This shaft drives the tilt axis of a CNC rotary table through a bronze worm wheel. 200 are needed a year.

Positions are from the outer face of the tail bearing, positive towards the thrust bearings:
- Tail bearing 15 × 35 × 11: 0 to 11 mm.
- Lip seal for a 20 mm shaft: runs between 12 and 21.
- Wheel: 64 teeth, module 2.5, 20 degrees, tip circle 165.4 mm, axis 97 mm away, middle at 102.
- Thrust bearing pair 15 × 35 × 22: 188 to 210, then an M15 × 1 nut 5 mm thick.
- Drive gear, 15 mm bore: −15 to 0, with a 5 × 5 × 10 key centred at −7, then the same nut.

Demands:
- It enters through a 42 mm bore.
- 6 N m at up to 2130 rpm, with 2.2 kN end thrust, in VG 150 oil.
- The wheel must not drive it backwards.
- Sliding it up to 2 mm towards the tail must take up 0.06 mm of wear.

Centre distance and wheel fix the pitch diameter: 2 × 97 − 160.45 = 33.55 mm. A single thread with a lead of 7.88 mm then has a lead angle of 4.27 degrees. At a friction of 0.08 the friction angle is 4.9 degrees, so the worm locks at rest, though narrowly. Below a friction of 0.07 it no longer does, and running in oil it falls to about 0.03; vibration can also work it loose. The worm alone therefore misses the demand, and the tilt motor's holding brake must close whenever the drive stops or loses power. With no friction at all, 2.2 kN would turn the worm with 2.8 N m, so the brake must hold at least that, measured at the worm.

To take up wear, the two flanks get different leads, 7.99 and 7.76 mm. The thread thickens by 0.03 mm per millimetre towards the thrust bearings, and 2 mm of travel gives the 0.06 mm.

On the worm's pitch line, the wheel's tip circle spans about 40 mm. With the travel that makes 42, so the thread is 50 mm long, from 77 to 127. Its 38.55 mm crest passes the 42 mm bore.

The shank is 20 mm for the seal, and its ends are the shoulders for both bearings. The journals are 15 mm, with relief grooves for the nuts.

I turn and thread it from 31CrMoV9 and nitride it. That gives hard flanks with little distortion, so the lead stays true. The seats are ground afterwards.

The model, in build123d:

```python
"""Tilt worm."""

from collections import namedtuple
from math import acos, atan2, cos, degrees, hypot, pi, radians, tan
from types import SimpleNamespace
from build123d import *

RIGHT = (1, 0, 0)
FRONT = (0, -1, 0)
DOWN = (0, 0, -1)
UP = (0, 0, 1)
HANGING = (Align.CENTER, Align.CENTER, Align.MAX)
CUT = Mode.SUBTRACT
Pocket = namedtuple("Pocket", "at width height radius depth")


def on(point, normal, x_dir=None):
    """A place on a face, with z out of the metal."""
    return Location(Plane(origin=point, x_dir=x_dir, z_dir=normal))


TILT, TURN = 20, 2.5
HEIGHT = 273
AXIS_Z = 150
KEY_H = 9
KEY_SLOT = 4
FLANGE_SEAT = -12
TABLE_Y = -125
NOSE_Y = -211
WORM_Z = -16
GEAR_FLOOR_Y = -34
TABLE_T = 30
TABLE_Z = 70
THROUGH_D = 25
MOTOR_Z = 66
GEAR_FLOOR_Z = 46
BASE = Pos(Z=KEY_H - KEY_SLOT)  # the guide keys stand out below the housing
HEAD = BASE * Pos(Z=AXIS_Z) * Rot(Y=-TILT)
A = SimpleNamespace(
    name="Tilt", body=BASE, frame=Pos(0, 90, AXIS_Z) * Rot(X=-90), pose=-TILT, hand=1,
    bearing=(140, 200, 25), shoulder=-30, hub=153, pilot=112, neck=110, bore=88, ring=226, ring_t=12, ring_bore=164, bolts=127,
    collar=20, chamber=180, floor=21, seal=(110, 130, 12), front_seal=(200, 230, 15), brake=36, piston=200, boss=130,
    module=2.5, teeth=64, width=24, helix=4.27, centres=97, thread=50, spur=2, driver=24, idler=40, gear=45,  # 1:120
    servo=(80, 185, 70, 19, 40), key=(6, 20, 3.5), pinion_z=12)  # servo 80 flange
C = SimpleNamespace(
    name="Rotary", body=HEAD, frame=Pos(0, TABLE_Y, WORM_Z) * Rot(X=180), pose=-TURN, hand=-1,
    bearing=(80, 120, 16), shoulder=-25, hub=90, pilot=51, neck=50, bore=THROUGH_D, ring=150, ring_t=14, ring_bore=94, bolts=66,
    collar=15, chamber=108, floor=13, seal=(50, 65, 8), front_seal=(90, 110, 8), brake=25, piston=140, boss=70,
    module=1.85, teeth=54, width=20, helix=4.1, centres=63, thread=40, spur=1, driver=27, idler=38, gear=60,  # 1:120
    servo=(60, 125, 50, 14, 30), key=(5, 20, 3), pinion_z=6)  # servo 60 flange
JOURNAL = 15
WORM_SHANK = 20
WORM_BEARING = (15, 35, 11)
GEAR_L = 15
MOTOR_PLATE_T = 10
DUAL_LEAD = 0.015
TAKE_UP = 2
PRESSURE = radians(20)
A.ball, C.ball, A.relief, C.relief = 2.5, 2, 0.03, 0.06  # each wheel's flanks are eased at the foot, so that its roots take a ball cutter
KEY_SEAT = Pocket(on((JOURNAL / 2, 0, -7), RIGHT, UP), 10, 5, 2.49, 3)  # DIN 6885
MOTOR_PLATE_AT = on((0, FLANGE_SEAT, 0), FRONT, RIGHT)
A.worm, C.worm = Pos(A.centres, A.frame.position.Y, GEAR_FLOOR_Z), on((C.centres, GEAR_FLOOR_Y, WORM_Z), FRONT, RIGHT)
A.mesh, C.mesh = AXIS_Z - GEAR_FLOOR_Z - TAKE_UP, GEAR_FLOOR_Y - TABLE_Y - TAKE_UP
A.mouth, C.mouth = HEIGHT - GEAR_FLOOR_Z, GEAR_FLOOR_Y - NOSE_Y
A.nose, C.nose = FLANGE_SEAT - A.frame.position.Y, WORM_Z + TABLE_T - TABLE_Z
SPAN = hypot(C.centres, WORM_Z)
A.swing = 0
C.swing = degrees(atan2(-WORM_Z, -C.centres) + acos((SPAN**2 + C.to_idler**2 - C.to_motor**2) / (2 * SPAN * C.to_idler)))
A.motor = on((A.centres + A.to_idler + A.to_motor, A.frame.position.Y, MOTOR_Z), DOWN, RIGHT)
C.motor = MOTOR_PLATE_AT * Pos(Z=-MOTOR_PLATE_T)
C.cover *= Rot(Z=90)


def disc(d, z0, z1, mode=Mode.ADD):
    with Locations((0, 0, max(z0, z1))):
        Cylinder(d / 2, abs(z1 - z0), align=HANGING, mode=mode)


def spin(*outline, mode=Mode.ADD):
    """Revolves an outline of (diameter, z) about z."""
    with BuildSketch(Plane.XZ) as half:
        Polygon(*[(d / 2, z) for d, z in outline], align=None)
    revolve(half.sketch, Axis.Z, mode=mode)


def groove(d0, d1, z, width):
    spin((d0, z), (d1, z), (d1, z + width), (d0, z + width), mode=CUT)


def sink(*pockets):
    for p in pockets:
        with BuildSketch(p.at) as mouth:
            RectangleRounded(p.width, p.height, p.radius)
        extrude(mouth.sketch, -p.depth, mode=CUT)


def rims(part, *places):
    """The round edges about z at these (diameter, z)."""
    return [e for e in part.edges().filter_by(GeomType.CIRCLE)
            if any(abs(2 * e.radius - d) < 0.2 and (e.arc_center - Vector(0, 0, z)).length < 0.01 for d, z in places)]


def pitch_d(module, count, helix=0):
    return module * count / cos(radians(helix))


def lead(a):
    return round(pi * a.module / cos(radians(a.helix)), 3)


def worm_d(a):
    return round(2 * a.centres - pitch_d(a.module, a.teeth, a.helix), 2)


def worm_flank(a, side):
    """Lead and root offset of a flank of the gap at the mesh. The leads differ, so the thread thickens toward the nose."""
    return round((1 - side * DUAL_LEAD) * lead(a), 3), side * (lead(a) / 4 - 1.25 * a.module * tan(PRESSURE))


def worm_blank(a):
    tail, nose, crest = -GEAR_L - 6, a.nut + 6, worm_d(a) + 2 * a.module
    with BuildPart() as blank:
        disc(JOURNAL, tail, nose)  # M15 x 1 at both ends
        disc(WORM_SHANK, WORM_BEARING[2], a.pair)
        disc(crest, a.mesh - a.thread / 2, a.mesh + a.thread / 2)
        chamfer(rims(blank, (crest, a.mesh - a.thread / 2), (crest, a.mesh + a.thread / 2)), 0.5)
        chamfer(rims(blank, (JOURNAL, tail), (JOURNAL, nose), (WORM_SHANK, WORM_BEARING[2])), 0.8)
        for z in (-GEAR_L, a.nut - 2):
            groove(JOURNAL - 1.6, JOURNAL + 1, z, 2)
    return blank.part


a = A

# The thread's feather edges are filed back before hardening, and drawn whole
root, depth = worm_d(a) / 2 - 1.25 * a.module, 2.25 * a.module + 0.3
with BuildPart() as worm:
    add(worm_blank(a))
    for turn in range(-4, 5):
        rails = []
        for side, rise in ((-1, 0), (-1, depth), (1, depth), (1, 0)):
            pitch, offset = worm_flank(a, side)
            z = a.mesh + offset + side * rise * tan(PRESSURE) + (turn - 0.5) * pitch
            rails.append(Edge.make_helix(pitch, pitch, root + rise, (0, 0, z)))
        walls = [Face.make_surface_from_curves(rails[k - 1], rails[k]) for k in range(4)]
        ends = [Face(Wire.make_polygon([rail @ t for rail in rails])) for t in (0, 1)]
        add(Solid(Shell(walls + ends)), mode=CUT, clean=False)
    sink(KEY_SEAT)

result = worm.part
```
